Hold a floating heat sink down on a transceiver cage, and press it on the module with 18 to 36 N. Heights are from the cage's roof, lengths from the middle of your part, in mm.

- Cage: outer faces of the walls 23.38 apart. Each wall has two hooks, 2 wide, at ±11.3. They stand out 0.6 from the wall, point down, end at −3.5, and leave 0.35 behind them up to −3.1.
- Sink: 20.18 wide, fins up to 11.3. Two cross slots, 2.5 wide, at ±15.2, have their floors at 1.5.
- Motion: the sink rests on the roof when the port is empty, rises 0.3 with a module and 0.6 at most. It must not lean, and must stay down when empty.

It goes on from above in one push and comes off for repair. Keep the whole within 28 across. Service is at −40 to +85 °C, and we need 200,000 a year.

Two straps in the sink's slots do the pressing, and two side plates carry their pull down to the hooks. All are one piece of full-hard stainless 301, 0.3 thick, blanked and then formed in a cam die. Inside bends are 1.2, four times the thickness, because the strip is so hard.

Each strap is 2.3 wide and spans 23.7. Taken as clamped beams, the pair gives 2 × 192EI/L³ ≈ 29 N/mm. The straps are bowed 0.5 below the slots' floors, so they press with 14 N when empty, 23 N at 0.3 lift and 32 N at 0.6. The force, and whether the straps take a set at 0.6, are to be tested. Their ends run level at a height that stops the sink at 0.65.

Windows of 2.3 × 1.6 catch the hooks, and their lower edges slip 0.4 up behind them. The plates' lips flare out by 0.6 to ride over the hooks and to give a lever for removal. An upright tab on each side, 0.15 from the sink, keeps it from leaning.

CAD program (CadQuery, mm):

```python
"""Clip. Two bowed straps between two side plates, about y = 0. The cage's roof is at z = 16.8."""

import cadquery as cq
from math import radians, tan

T = 0.25
PORT_W, PORT_H = 22.88, 13.3  # OSFP cage
FLOOR = 3.25
ROOF = FLOOR + PORT_H
TOP = ROOF + T
WALL = (PORT_W + T) / 2  # middle plane of a side wall
SIDE = WALL + T / 2  # its outer face
RELIEF = 0.4  # slot beside a bend
PLAY = 0.15  # round a hook in its window, and between a tab and the sink
SNUG = 0.05  # slack of a plate behind its hook
CLIP_Y, CLIP_T = 39.2, 0.3
CATCH_W, CATCH_OUT = 2, T + CLIP_T + SNUG
CATCH_L = 1
CATCH_Y, CATCH_Z = (CLIP_Y - 11.3, CLIP_Y + 11.3), 13.3
SINK_BASE = 1.5
FINS = 13
FIN_T = 0.5
FIN_PITCH = 1.64
SINK_W = (FINS - 1) * FIN_PITCH + FIN_T
STRAP_W = 2.3
SLOT_Y = (CLIP_Y - 15.2, CLIP_Y + 15.2)
CLIP_R = 4 * CLIP_T  # wide bends, for hard strip
PLATE = SIDE + CLIP_T / 2  # middle plane of a side plate
STRAP_Z = 19.1
CLIP_L = SLOT_Y[1] - SLOT_Y[0] + STRAP_W
PLATE_TOP, STRAP_ROOT_R = 18.45, 0.3
PRELOAD = 0.5  # the free straps bow so far under the slots' floor
SEAT = TOP + SINK_BASE + CLIP_T / 2 - PRELOAD
STRAP = [(0, SEAT), (4, SEAT), (8, STRAP_Z), (PLATE, STRAP_Z), (PLATE, 12.4), (PLATE + 0.6, 11.8)]
TAB_W, TAB_R, TAB_X, TAB_ROOT, TAB_TOP = 6.8, 0.5, SINK_W / 2 + PLAY + CLIP_T / 2, 16.6, 22.1
LEDGE, LEDGE_ANGLE = 17.5, 55  # sloped, to hold two wide bends
TAB = [(PLATE, TAB_ROOT), (PLATE, LEDGE), (TAB_X, LEDGE + (PLATE - TAB_X) / tan(radians(LEDGE_ANGLE))), (TAB_X, TAB_TOP)]
TONGUE_W, TONGUE_ROOT, TONGUE_END = 5, 13.7, 11.6
CLIP_EYELET_W, CLIP_EYELET_H = CATCH_W + 2 * PLAY, 1.6
CLIP_EYELET_Z = CATCH_Z + CATCH_L - CATCH_OUT  # its lower edge bears under the hook's slope
ABOVE = (True, True, False)


def strip(path, width, thick, radius):
    """A bent strip with its middle line on the XZ plane, half its width to each side."""
    points = [cq.Vector(*p) for p in path]
    ways = [(b - a).normalized() for a, b in zip(points, points[1:])]
    middle = [(points[0], ways[0])]  # ends of the straight runs, with their directions
    for p, a, b in zip(points[1:], ways, ways[1:]):
        reach = (radius + thick / 2) * tan(a.getAngle(b) / 2)
        middle += [(p - a * reach, a), (p + b * reach, b)]
    middle.append((points[-1], ways[-1]))
    left, right = [
        [(p.x - w.y * d, p.y + w.x * d) for p, w in middle] for d in (thick / 2, -thick / 2)
    ]

    outline = cq.Workplane("XZ").moveTo(*right[0])
    for side in (left, right[::-1]):
        outline = outline.lineTo(*side[0]).lineTo(*side[1])
        for start, end in zip(side[2::2], side[3::2]):
            outline = outline.tangentArcPoint(start, relative=False).lineTo(*end)
    return outline.close().extrude(width / 2, both=True)


def both_sides(half):
    """A half path or outline, led in by its mirror image."""
    return [(-a, *rest) for a, *rest in half[::-1] if a] + [p for p in half if p[0]]


between = CLIP_L - 2 * STRAP_W
clip = strip(both_sides(STRAP), CLIP_L, CLIP_T, CLIP_R)
clip = clip.cut(cq.Workplane(origin=(0, 0, SEAT)).box(2 * TAB_X, between, 2))

# the plates' upper edges, windows for the hooks, room for tabs and tongues
upper = (
    cq.Workplane(origin=(0, 0, PLATE_TOP))
    .box(2 * PORT_W, between, 2, centered=ABOVE)
    .edges("|X")
    .fillet(STRAP_ROOT_R)
)
eyelets = (
    cq.Workplane(origin=(0, 0, CLIP_EYELET_Z))
    .pushPoints([(0, y - CLIP_Y) for y in CATCH_Y])
    .box(2 * PORT_W, CLIP_EYELET_W, CLIP_EYELET_H, centered=ABOVE)
)
tab_room = cq.Workplane(origin=(0, 0, TAB_ROOT)).box(2 * PORT_W, TAB_W + 2 * RELIEF, 3, centered=ABOVE)
tongue_room = cq.Workplane(origin=(0, 0, TONGUE_ROOT - 3)).box(
    2 * PORT_W, TONGUE_W + 2 * RELIEF, 3, centered=ABOVE
)
clip = clip.cut(upper).cut(eyelets).cut(tab_room).cut(tongue_room)

for s in (-1, 1):  # tabs guide the sink; the straps draw the straight tongues against the walls
    clip = clip.union(strip([(s * x, z) for x, z in TAB], TAB_W, CLIP_T, CLIP_R))
    clip = clip.union(
        cq.Workplane(origin=(s * PLATE, 0, TONGUE_END)).box(
            CLIP_T, TONGUE_W, TONGUE_ROOT - TONGUE_END, centered=ABOVE
        )
    )
clip = clip.edges("|X").edges(">Z").fillet(TAB_R)

result = clip
```
